An upright post carries a screen above a rack of bent aluminium tubes. We need the socket that holds the post on the middle tube.

1. Tube: 50 mm wide, with a flat top that curves down at its outer end with a 70 mm outer radius. Datum: the corner where the top and outer faces would meet. Similar tubes adjoin on both sides.
2. Post: 32 mm diameter, vertical, with its axis 38 mm inboard of the datum. It passes through 32.4 mm holes in the tube, the lower one about 32 mm below the top.
3. The socket is welded to the tube.
4. Load: 90 N of weight with an 8 Nm overhang, plus a 100 N push 563 mm above the tube's top.
5. The post must be removable.
6. Painted, indoors. Annual need: 20.

The post stands where the tube already curves away, so a flat-bottomed socket would not sit. The block is milled from 6061-T6 with a 70 mm radius underneath that follows the bend, which gives a close joint to weld.

It is 48 mm long and as wide as its tube, 50 mm. The 32.2 mm bore leaves 8 mm of wall inboard and outboard. The top rises 24 mm above the tube. With the tube's lower hole this spreads the post's support over 56 mm. The push and overhang come to about 67 Nm at the lower hole, so the top edge carries 67/0.056 = 1.2 kN.

Two M6 set screws, 11 mm apart, enter from one side at 6 and 17 mm above the tube, where a key passes over the neighbouring tubes. Loosened, they let the post slide out. The bore and the threads must be masked for painting: a coat 0.1 mm thick would take up all of the bore's 0.2 mm play on the post.

The model, in build123d:

```python
"""Saddle."""

import math
from collections import namedtuple
from functools import cache
from build123d import *

LEAD_IN = 0.5
SKIN_HALF = 350
RACK_X = (SKIN_HALF + 6, 1110)
RIB = (50, 20, 2, 3)
RIB_BEND = 60
MAST_X = 1072
MAST_D = 32
SADDLE = (48, 50, 24)
PLANES = {"X": Plane.YZ, "Y": Plane.ZX, "Z": Plane.XY}  # sketch coordinates: X (y, z), Y (z, x), Z (x, y)
PITCH = {2: 0.4, 2.5: 0.45, 3: 0.5, 4: 0.7, 5: 0.8, 6: 1, 8: 1.25, 10: 1.5, 12: 1.75, 16: 2}
ADD = Mode.ADD
CUT = Mode.SUBTRACT


def corners(points):
    """A polygon (u, v, radius) with rounded corners, as the circles that its outline runs round."""
    if sum(a[0] * b[1] - b[0] * a[1] for a, b in zip(points, [*points[1:], points[0]])) < 0:
        points = points[::-1]
    circles = []
    for a, b, c in zip([points[-1], *points], points, [*points[1:], points[0]]):
        back, on = (Vector(*a[:2]) - Vector(*b[:2])).normalized(), (Vector(*c[:2]) - Vector(*b[:2])).normalized()
        centre = Vector(*b[:2]) + (back + on) * (b[2] / abs(on.cross(back).Z))
        circles.append((centre.X, centre.Y, math.copysign(b[2], on.cross(back).Z)))
    return circles


def rect(u0, u1, v0, v1, r=0):
    return corners([(u0, v0, r), (u1, v0, r), (u1, v1, r), (u0, v1, r)])


def tangents(circles):
    """The outward normal of the straight that leaves each circle."""
    return [math.atan2(b[1] - a[1], b[0] - a[0]) - math.acos((a[2] - b[2]) / math.dist(a[:2], b[:2])) for a, b in zip(circles, [*circles[1:], circles[0]])]


def outline(circles, axis="Z", level=0):
    """The face inside the straights and arcs that run round the circles, square to an axis."""
    if len(circles) == 1:
        return PLANES[axis].offset(level) * Face(Wire([Edge.make_circle(circles[0][2], Plane((*circles[0][:2], 0)))]))
    normals, edges = tangents(circles), []
    on = lambda c, a: Vector(c[0] + c[2] * math.cos(a), c[1] + c[2] * math.sin(a))
    for k, c in enumerate(circles):
        come, go = normals[k - 1], normals[k]
        sweep = (go - come) % math.tau if c[2] > 0 else -((come - go) % math.tau)
        if c[2]:
            edges.append(Edge.make_three_point_arc(on(c, come), on(c, come + sweep / 2), on(c, go)))
        edges.append(Edge.make_line(on(c, go), on(circles[(k + 1) % len(circles)], go)))
    return PLANES[axis].offset(level) * Face(Wire(edges))


def pad(circles, axis, start, end, mode=ADD):
    """Extrudes an outline between two levels."""
    return extrude(outline(circles, axis, start), end - start, dir=PLANES[axis].z_dir, mode=mode)


def rounds(points, d, axis, start, end, mode=ADD):
    """Extrudes a circle at each point."""
    return extrude([outline([(*p, d / 2)], axis, start) for p in points], end - start, dir=PLANES[axis].z_dir, mode=mode)


def holes(points, d, axis, start, end):
    return rounds(points, d, axis, start, end, CUT)


def turned(profile, axis="Z", mode=ADD):
    """Revolves a profile (radius, level[, corner radius]) about an axis."""
    plane = PLANES[axis]
    section = Plane((0, 0, 0), plane.x_dir, -plane.y_dir) * outline(corners([(*p, 0)[:3] for p in profile]))
    return revolve(section, Axis((0, 0, 0), plane.z_dir), mode=mode)


Cut = namedtuple("Cut", "name kind axis top floor at d cored", defaults=(0, 0))


def machine(cuts):
    """Takes the machined features out of the piece that is being built."""
    tools = []
    for cut in cuts:
        out = math.copysign(1, cut.top - cut.floor)
        if cut.kind in ("face", "step", "pocket"):
            tools.append(pad(cut.at, cut.axis, cut.floor, cut.top, Mode.PRIVATE))
            continue
        r = cut.d / 2
        profile = [(0, cut.top), (r, cut.top), (r, cut.floor), (0, cut.floor)]
        if cut.kind == "bore":
            profile[1:2] = [(r + LEAD_IN, cut.top), (r, cut.top - out * LEAD_IN)]
        if cut.kind == "tap":
            core, end = r - PITCH[cut.d] / 2, cut.floor - out * 2 * PITCH[cut.d]
            profile[3:] = [(core, cut.floor), (core, end), (0, end)]
        tool, plane = turned(profile, cut.axis, Mode.PRIVATE), PLANES[cut.axis]
        tools += [tool.moved(Pos(plane.x_dir * u + plane.y_dir * v)) for u, v in cut.at]
    if tools:
        add(tools, mode=CUT)


MAST_AT = [(MAST_X - RACK_X[1], 0)]
SADDLE_CUTS = [Cut("post bore", "seat", "Z", SADDLE[2], -25, MAST_AT, MAST_D + 0.2), Cut("set screw threads", "thru", "Y", SADDLE[1] / 2, MAST_D / 2 - 1, [(z, MAST_AT[0][0]) for z in (6, 17)], 6)]
SADDLE_X = (MAST_AT[0][0] - SADDLE[0] / 2, MAST_AT[0][0] + SADDLE[0] / 2)


def saddle_blank():
    outer = RIB_BEND + RIB[1] / 2
    with BuildPart() as saddle:
        pad(rect(-25, SADDLE[2], *SADDLE_X), "Y", -SADDLE[1] / 2, SADDLE[1] / 2)
        holes([(-outer, -outer)], 2 * outer, "Y", -SADDLE[1], SADDLE[1])
    return saddle.part


@cache
def make_saddle():
    with BuildPart() as saddle:
        add(saddle_blank())
        machine(SADDLE_CUTS)
    return saddle.part


result = make_saddle()
```
